This part carries both arms of a bicycle rim brake and is held to the frame by one M6 bolt, whose 6.1 mm square neck (corners 0.75 mm) is 3.6 mm long under a 10 mm head. Taking the bolt's axis as datum, two M8 pivot bolts stand 22 mm below it and 34 mm to either side, each with a 12.5 mm post clamped on the front face and a 13 mm nut behind; a spring hook of 2.2 mm wire pushes upward on the lower edge 12 mm inward of each pivot, its centre 3.9 mm above the pivots. In hard braking each pivot is pushed outward with 720 N and upward with 200 N, about 11 mm in front of the part, while pad drag adds 256 N toward the frame, 41 mm below the pivot; we need 200,000 a year, for use in rain and road salt.

Three holes must stay in place under loads that bend the part in its plane and twist it out of it. An arch in 4 mm plate joins them and leaves the space below open for the tyre.

It is 20 mm wide at the bolt. There the moment in the plane is 720 × 22 + 200 × 34 = 22.6 N m, which gives about 140 MPa beside the hole. Drag and the forward offset twist the arch and cost far more: I estimate 580 MPa in all, to be tested. So the plate is C45, blanked soft, then hardened and chromed.

The bolt's hole is a 6.4 mm square, so the neck can't turn while the nut is tightened. The pivot holes are 8.4 mm, in ends of 10 mm radius that hold the whole seat of post and nut. The lower edge passes about 5 mm above the pivots where the hooks bear. All outer edges are coined to a radius of 1.8 mm, and the inner corners beside the ends are rounded to 2 mm.

The model, in FreeCAD:

```python
"""Bridge. The origin is midway between the pivots, on the front face: x up, y across, z to the front. The bolt's axis is at x = 22."""

from math import asin, atan2, cos, sin
import FreeCAD as App
import Part
from FreeCAD import Vector

PIVOT_Y, MOUNT_X = 34, 22
M6_HOLE = 6.4
M8_HOLE = 8.4
NECK_R = 0.75
PLATE = 4
EDGE_R = 1.8
ARCH_TOP, END_R, NOTCH_R = 28.5, 10, 2
ARCH_W = 20  # width at the bolt, behind the arms
ARCH_X = ((ARCH_TOP - END_R) ** 2 - PIVOT_Y**2) / (2 * (ARCH_TOP - END_R))


def upright_edges(shape):
    return [e for e in shape.Edges if abs(e.tangentAt(e.FirstParameter).z) > 0.999]


def bridge_outline():
    # the top arc runs tangent into the round ends
    spread = atan2(PIVOT_Y, -ARCH_X)
    top_r = ARCH_TOP - ARCH_X
    top_x, top_y = ARCH_X + top_r * cos(spread), top_r * sin(spread)

    # the under arc aims at the pivots and stops at the round ends
    under = ARCH_TOP - ARCH_W
    under_r = (under**2 + PIVOT_Y**2) / (2 * under)
    angle = asin(PIVOT_Y / under_r) - 2 * asin(END_R / (2 * under_r))
    notch_x, notch_y = under - under_r + under_r * cos(angle), under_r * sin(angle)

    top_right, top_left = Vector(top_x, -top_y, 0), Vector(top_x, top_y, 0)
    notch_right, notch_left = Vector(notch_x, -notch_y, 0), Vector(notch_x, notch_y, 0)
    arcs = [
        Part.Arc(top_right, Vector(ARCH_TOP, 0, 0), top_left),
        Part.Arc(top_left, Vector(-END_R, PIVOT_Y, 0), notch_left),
        Part.Arc(notch_left, Vector(under, 0, 0), notch_right),
        Part.Arc(notch_right, Vector(-END_R, -PIVOT_Y, 0), top_right),
    ]
    return Part.Wire([arc.toShape() for arc in arcs])


def bridge_pressing():
    plate = Part.Face(bridge_outline()).extrude(Vector(0, 0, -PLATE))
    notches = [e for e in upright_edges(plate) if abs(e.CenterOfMass.y) < PIVOT_Y]
    plate = plate.makeFillet(NOTCH_R, notches)
    flats = [f for f in plate.Faces if isinstance(f.Surface, Part.Plane)]
    return plate.makeFillet(EDGE_R, [e for f in flats for e in f.Edges])


neck = Part.makeBox(
    M6_HOLE, M6_HOLE, PLATE, Vector(MOUNT_X - M6_HOLE / 2, -M6_HOLE / 2, -PLATE)
)
neck = neck.makeFillet(NECK_R, upright_edges(neck))

pivots = [
    Part.makeCylinder(M8_HOLE / 2, PLATE, Vector(0, y, -PLATE))
    for y in (PIVOT_Y, -PIVOT_Y)
]

result = bridge_pressing().cut(pivots[0]).cut(pivots[1]).cut(neck)
Part.show(result)
```
